Datum: the centre of a picking robot's moving platform, at the height of its forearm pivots.

- Carries a turning drive with a 20 kg load beneath, and joins four forearm rods and two levelling rods.
- Drive: 64 mm body, passing upward; eight M4 screws on a 79 mm circle from below; 86 mm flange.
- Forearm pivots: two 16 mm shafts, 70 mm left and right. The rods' balls begin 74.5 mm in front of and behind the centre.
- Levelling pins: 63 mm up, on faces 45 mm in front and behind. Each has a 12 mm spigot, a 32 mm flange and four M4 screws on a 24 mm circle. A rod pulls with up to 780 N, 19 mm out from the face.
- Rear face: two M5 screws for a cable bracket, 19 mm each side, 8 mm up.
- A 5 mm gauge pin must enter from below, beside the drive's flange.
- 150 a year.

Parallel pivots and level pins decide whether the load hangs straight, so everything is milled from one 6061 billet. Bolted-on lugs would each add their own error.

The base is 30 mm thick, with a 64.02 mm bore that locates the drive. Four lugs, from 35 to 70 mm off centre, carry the two shafts close to the balls. Each pair is reamed in line to 16.02 mm.

Two ears rise to the levelling pins. They are 10 mm thick, with their inner faces at 35 mm, which clears the drive's body by 3 mm. They are 66 mm wide at the foot and narrow to 36 mm round the pin. The rod pulls 24 mm off the ear's middle: 780 N x 24 mm = 18.7 N m, or 40 MPa where two M4 threads leave 28 x 10 mm of the neck.

The base's rear face, flush with the ear, takes the cable bracket's threads. The gauge hole is 36 mm across and 36 mm back, outside the 86 mm flange. Inside corners of the outlines have 9 or 10 mm radii for a stout cutter. Where the ears' inner faces meet the base's top, the cutter's end leaves a sharp corner; the ear is 66 x 10 mm there, and the same moment gives 17 MPa.

The part in CadQuery (millimetres):

```python
"""Platform."""

import cadquery as cq

PIVOT_X = 70  # forearm pivots from the middle of the platform
LEVEL_UP = 63  # levelling pins over the forearm pivots
TWIN_Y = 85  # each forearm tube from the working plane
SLOT_Y = 30  # from the working plane to the cranks at the levelling rods' other ends; the ears' outer faces line up with the cranks'
LEAD_IN = 0.5
H7 = 0.02  # a seat over its nominal size

POCKET_R = 9
GEAR_BODY, GEAR_PCD, GEAR_SCREW = 64, 79, 4
LARGE_BORE = 16
SMALL_BORE = 12
PIN_PCD = 24
PIN_SCREW = 4

CRANK_T = 15
PLATFORM_T, PLATFORM_FLAT = 30, 41
EAR_X, EAR_STEP, EAR_FILLET, EAR_NECK = 33, 46, 10, 18
EAR_Y, EAR_T, LUG_IN, LUG_OUT, LUG_ROOT = SLOT_Y + CRANK_T, 10, 35, 70, 50
LUG_X = PIVOT_X - PLATFORM_T / 2
GAUGE_AT = (36, 36)  # a gauge in this hole and in the dowel hole of the drive's turning output zeroes that output
FLANGE_DOWEL = 5
YOKE_UP = 8
YOKE_SCREW_X = 19


def ream(places, d, depth):
    """Cuts seats or reamed holes with a lead-in."""
    return places.cskHole(d + H7, d + H7 + 2 * LEAD_IN, 90, depth)


def platform_plate():
    far = PIVOT_X + PLATFORM_T / 2
    quarter = [(LUG_ROOT, LUG_IN), (far, LUG_IN), (far, LUG_OUT), (LUG_X, LUG_OUT), (PLATFORM_FLAT, EAR_Y)]
    half = [(x, -y) for x, y in quarter[::-1]] + quarter
    return (
        cq.Workplane("XY")
        .polyline(half + [(-x, -y) for x, y in half])
        .close()
        .extrude(PLATFORM_T / 2, both=True)
        .edges("|Z")
        .filter(lambda e: abs(e.Center().x) < LUG_ROOT + 1)
        .fillet(POCKET_R)
    )


def platform_elevation():
    """Lugs, plate and ear, seen from the front."""
    top = PLATFORM_T / 2
    return (
        cq.Workplane("XZ")
        .moveTo(0, -top)
        .lineTo(PIVOT_X, -top)
        .tangentArcPoint((PIVOT_X, top), relative=False)
        .lineTo(EAR_X + EAR_FILLET, top)
        .tangentArcPoint((EAR_X, top + EAR_FILLET), relative=False)
        .lineTo(EAR_X, EAR_STEP)
        .lineTo(EAR_NECK + POCKET_R, EAR_STEP)
        .tangentArcPoint((EAR_NECK, EAR_STEP + POCKET_R), relative=False)
        .lineTo(EAR_NECK, LEVEL_UP)
        .tangentArcPoint((0, LEVEL_UP + EAR_NECK), relative=False)
        .mirrorY()
    )


ears = (
    cq.Workplane("XY")
    .pushPoints([(0, s * (EAR_Y - EAR_T / 2)) for s in (-1, 1)])
    .box(2 * (EAR_X + EAR_FILLET), EAR_T, LEVEL_UP + EAR_NECK + 1, centered=(True, True, False))
)
platform = platform_plate().union(ears).intersect(platform_elevation().extrude(TWIN_Y, both=True))

# Gear seat and its threads, from below
below = cq.Workplane(cq.Plane((0, 0, -PLATFORM_T / 2), (1, 0, 0), (0, 0, -1)))
platform = ream(platform.copyWorkplane(below).pushPoints([(0, 0)]), GEAR_BODY, PLATFORM_T)
platform = (
    platform.polarArray(GEAR_PCD / 2, 0, 360, 8)
    .hole(GEAR_SCREW, 10)
    .polarArray(GEAR_PCD / 2, 0, 360, 8)
    .hole(3.3, 12)
)

# Forearm pivots
front = cq.Workplane("XZ", origin=(0, -LUG_OUT, 0))
platform = ream(platform.copyWorkplane(front).pushPoints([(-PIVOT_X, 0), (PIVOT_X, 0)]), LARGE_BORE, 2 * LUG_OUT)

# The pilot hole and four threads of each levelling pin
for ear in (
    cq.Workplane("XZ", origin=(0, -EAR_Y, LEVEL_UP)),
    cq.Workplane("ZX", origin=(0, EAR_Y, LEVEL_UP)),
):
    platform = ream(platform.copyWorkplane(ear).pushPoints([(0, 0)]), SMALL_BORE, EAR_T)
    platform = platform.polarArray(PIN_PCD / 2, 45, 360, 4).hole(PIN_SCREW, EAR_T)

# Gauge hole, from below
gauge = cq.Workplane(cq.Plane((*GAUGE_AT, -PLATFORM_T / 2), (1, 0, 0), (0, 0, -1)))
platform = ream(platform.copyWorkplane(gauge).pushPoints([(0, 0)]), FLANGE_DOWEL, 8)
platform = platform.pushPoints([(0, 0)]).hole(4.8, 8.5)

# Yoke threads
yoke_screws = [(0, -YOKE_SCREW_X), (0, YOKE_SCREW_X)]
platform = (
    platform.copyWorkplane(cq.Workplane("ZX", origin=(0, EAR_Y, YOKE_UP)))
    .pushPoints(yoke_screws)
    .hole(5, 10)
    .pushPoints(yoke_screws)
    .hole(4.2, 12)
)

result = platform
```
